At one side of a refrigerant condenser, the open ends of copper tubes stand out in a row. Neighbouring ends must be linked in pairs, so that the gas runs through all passes in turn.
- Tube ends: 6.64 mm bore, 8.2 mm outside, 27 mm apart. They stand 8 mm out of a steel end plate.
- The joint must stay tight for the life of the chiller at up to 22 bar, with hot gas and vibration. It is made by torch.
- The cabinet's painted side wall lies 20 mm beyond the tube ends and must not be touched.
- The refrigerant is R404A.
- Four links per condenser make 6,000 a year.

With only 20 mm between tube ends and wall, the link is a plain half-circle with short legs. It is bent from 6.35 × 0.7 mm copper tube and silver-brazed into the tube ends.

The outside diameter leaves (6.64 − 6.35) / 2 = 0.15 mm all round, a gap that draws the braze in. Each leg is 10 mm long: 8 mm inside the joint, and 2 mm of straight tube outside it before the bend starts. The 27 mm between the ends sets the bend's radius at 13.5 mm.

Beyond the tube ends it reaches 2 + 13.5 + 3.2 = 18.7 mm, so 1.3 mm remain to the wall. Legs 2 mm longer would touch it. At 22 bar the wall carries 2.2 × 6.35 / (2 × 0.7) = 10 MPa, which is little for copper, even when softened by brazing.

The model, in OpenSCAD:

```openscad
// Return bend.

$fn = 96;

LINE_TUBE = [6.35, 0.7];  // diameter, wall
LAP = 8;
LEVEL_PITCH = 27;

eps = 0.01;

// Solid rod along a U: two legs along x, joined by a half turn.
// The open ends reach past x = 0 by extra.
module u_turn(leg, span, d, extra = 0) {
    for (side = [-1, 1])
        translate([-extra, side * span / 2, 0])
            rotate([0, 90, 0])
                cylinder(d = d, h = leg + extra + eps);

    translate([leg, 0, 0])
        rotate([0, 0, -90])
            rotate_extrude(angle = 180)
                translate([span / 2, 0])
                    circle(d = d);
}

module return_bend(d, wall) {
    difference() {
        u_turn(LAP + 2, LEVEL_PITCH, d);
        u_turn(LAP + 2, LEVEL_PITCH, d - 2 * wall, extra = eps);
    }
}

return_bend(LINE_TUBE[0], LINE_TUBE[1]);
```
